Two wrist joints of the robot each turn in one crossed-roller bearing, and this ring clamps it: 300 a year. Zero is the bearing's outer face, positive outward.

The outer ring is 55 across, split, and stands 2.3 mm proud of a round neck, 78 outside. The inner ring reaches 41 across and turns. Twelve M3 screws on a 62 circle, the first at 15°, come down through this piece and the neck. A shaft 35 across turns in the middle, and on it a flange, 50 across, whose underside is at +7. A 35 × 42 × 4 lip seal must keep grease in.

The payload tilts the bearing with 24 N m. The flange has a zero dot at 0°, and the fitter needs a mark to set it against.

The split outer ring only works if it is squeezed, so the screws must press on the ring before this piece meets the neck. I turn it from 6061-T6 bar, which holds the bores concentric in one chucking.

A 55.02 bore, 2 mm deep, centres it on the bearing. The bearing stands 2.3 proud, so 0.3 mm stays open to the neck and all the screws' force goes into the ring. The clamping face starts at 46 across, clear of the turning inner ring.

The ring is 78 outside to match the neck and ends at +6, 1 mm under the flange. The seal's 42 bore is 5 deep, so the seal sits flush with 1 mm free behind it. The screw heads lie outside the 50 mm flange, where a key reaches them.

A drilled dot on the rim at 0° is the zero mark.

The part in CadQuery (millimetres):

```python
"""Neck cap. The bearing's outer face, zero in the brief, lies at z = 33 here; +z points outward."""

import cadquery as cq

CLEAR = {3: 3.4, 4: 4.5, 5: 5.5, 6: 6.6, 8: 9, 10: 11}

WAVE_PCD = 62
WAVE_BOLTS = 12
NECK_D = 78
CAP_Z = 39
CAP_PILOT = 2

# (radius, z), with the broken corners drawn in
NECK_CAP = [
    (23, 33),
    (27.51, 33),
    (27.51, 33 - CAP_PILOT + 0.4),
    (27.51 + 0.4, 33 - CAP_PILOT),
    (NECK_D / 2 - 0.5, 33 - CAP_PILOT),
    (NECK_D / 2, 33 - CAP_PILOT + 0.5),
    (NECK_D / 2, CAP_Z - 1),
    (NECK_D / 2 - 1, CAP_Z),
    (21 + 0.4, CAP_Z),
    (21, CAP_Z - 0.4),
    (21, 34),
    (23, 34),
]

piece = cq.Workplane("XZ").polyline(NECK_CAP).close().revolve(360, (0, 0, 0), (0, 1, 0))

piece = (
    piece.faces(">Z")
    .workplane(origin=(0, 0, CAP_Z))
    .polarArray(WAVE_PCD / 2, 180 / WAVE_BOLTS, 360, WAVE_BOLTS)
    .hole(CLEAR[3])
)

# A drilled dot. An axis is at its zero when its two dots, or its dot and an edge, stand in line
zero_mark = cq.Workplane("YZ", origin=(NECK_D / 2 - 1, 0, CAP_Z - 3)).circle(2 / 2).extrude(2)

result = piece.cut(zero_mark)
```
